The guard rail round a robot's load deck is a rectangle on posts. You are designing its short side, front and rear alike: 300 a year.

The long sides are 25 mm square steel tube with 2.5 mm corner radii, 820 mm long over all. Their outer faces are 630 mm apart. Your part meets them at right angles in the same plane, flush on top, below and outside. A 25 mm square post stands under each corner, with its axis 12.5 mm in from both outer faces. There is no post between.

People lean on the rail: count on 400 N sideways at mid-length. They also grip it, so there must be no open ends or sharp edges. At least 560 mm must stay clear between the long sides. The robot works indoors.

To run flush with its neighbours, this is the same 25 mm square section, in S235 tube that welds readily. It is sawn to length with a 45° mitre at each end: 630 mm on the outside, 580 mm on the inside. The mitres close both tubes at the corner, so there are no open ends to cap, and the 2.5 mm corner radii run round unbroken.

The wall is 1.5 mm. Between the corner posts the span is 605 mm. Taken as simply supported, 400 N in the middle gives 60.5 N m; with a section modulus of 0.99 cm³ that is 61 MPa, about a quarter of the yield strength. It bends by 0.7 mm, so a post in the middle is not needed.

It has no holes: the corner welds hold it.

The model, in CadQuery:

```python
"""End rail."""

import cadquery as cq

DECK_W = 630
TUBE = 25
TUBE_WALL = 1.5
TUBE_R = 2.5


def tube(length, width, height, wall, radius):
    outer = cq.Workplane("XY").box(length, width, height).edges("|X").fillet(radius)
    bore = (
        cq.Workplane("XY")
        .box(length, width - 2 * wall, height - 2 * wall)
        .edges("|X")
        .fillet(radius - wall)
    )
    return outer.cut(bore)


RAIL_TUBE = (TUBE, TUBE, TUBE_WALL, TUBE_R)
length = DECK_W

# 45 degree mitres, long side at -Y
mitred = (
    cq.Workplane("XY")
    .polyline(
        [
            (-length / 2, -TUBE / 2),
            (length / 2, -TUBE / 2),
            (length / 2 - TUBE, TUBE / 2),
            (-length / 2 + TUBE, TUBE / 2),
        ]
    )
    .close()
    .extrude(TUBE, both=True)
)

rail = tube(length, *RAIL_TUBE).intersect(mitred)

result = rail
```
